A child turns this knob to set how quickly a toy's air brake comes on. It sits on a polycarbonate needle in a small round valve.

- Datum: the end face of the valve's body with the needle shut, positive along the body.
- Body: 7.4 mm in diameter. A hose boss begins on its side at +7.6.
- The needle's plain 3.2 mm end stands out to −4.05.
- Thread pitch 0.5 mm; the knob moves outward by 2 mm over four turns.
- The needle has a 2° point that would wedge in its seat, so the knob must stop it at shut.
- It must not slip or come off the needle.
- Finger torque only; the body should stay visible.
- 30,000 a year.

I mould it in clear polycarbonate, which bonds to the needle with solvent cement and lets the body show through.

The knob is a cap over the body's end. With the needle shut, its floor rests on the end face, so further turning loads that face and not the 2° seat. It is cemented in exactly that position, which sets the stop without a tight tolerance on length.

The skirt reaches to +6.75 mm and leaves 0.85 mm to the hose boss. Inside it is 7.9 mm at the rim, so it turns clear of the 7.4 mm body. Outside it is 11.4 mm with twenty-four flutes for the fingers, and ends in a plain 10 mm band.

The hub grips the needle over its full 4 mm. A ring-shaped recess round the hub keeps the end from becoming a thick lump that would sink. Everything opens along one straight pull.

The part in CadQuery (millimetres):

```python
"""Throttle knob. A fluted cap. It is cemented on resting on the body while the needle is seated, so it stops the needle from wedging.
z = 0 is the body's end face, positive along the body. The knob is drawn half a turn open, so each z is 0.25 less than with the needle shut."""

import cadquery as cq
from math import radians, tan

DRAFT = 0.6
WALL = 1.6
BOND = 0.06
THROTTLE_R = 3.7
THROTTLE_KNOB, KNOB_TOP, KNOB_RIM, KNOB_BAND, THROTTLE_FLUTES = 11.4, -4.3, 6.5, (10, 1.5), 24
NEEDLE_LIFT = 0.25
NEEDLE_SPIGOT = 3.2


def lean(depth, angle=DRAFT):
    return depth * tan(radians(angle))


def turned(*points):
    """A round piece on the z axis, from half its section as (radius, z)."""
    return cq.Workplane("XZ").polyline(points).close().revolve(360, (0, 0, 0), (0, 1, 0))


def taper(diameter, start, end, angle=DRAFT):
    """A round pin or bore on the z axis that narrows from start to end."""
    return turned((0, start), (diameter / 2, start), (diameter / 2 - lean(abs(end - start), angle), end), (0, end))


def flutes(diameter, count, start, end, width):
    """Finger grooves along a knob, which run out at its end."""
    groove = taper(width, end, start, 1).val()
    return (
        cq.Workplane("XY")
        .polarArray(diameter / 2 + width / 8, 0, 360, count)
        .eachpoint(lambda loc: groove.moved(loc))
    )


def knob_room():
    return taper(2 * THROTTLE_R + 0.5, KNOB_RIM, -NEEDLE_LIFT)


r, band, step = THROTTLE_KNOB / 2, KNOB_BAND[0] / 2, KNOB_RIM - KNOB_BAND[1]
hub = NEEDLE_SPIGOT / 2 + 1.3

result = (
    turned((0, KNOB_TOP), (r - 0.4, KNOB_TOP), (r - 0.1, KNOB_TOP + 0.3), (r, step), (band + 0.05, step), (band, KNOB_RIM), (0, KNOB_RIM))
    .cut(flutes(THROTTLE_KNOB, THROTTLE_FLUTES, step - 0.5, KNOB_TOP, 0.9))
    .cut(knob_room())
    .cut(turned((hub, KNOB_TOP), (hub + 1.2, KNOB_TOP), (hub + 1.15, -WALL), (hub + 0.05, -WALL)))
    .cut(taper(NEEDLE_SPIGOT + BOND + 0.04, 0, KNOB_TOP, 0.55))
)
```
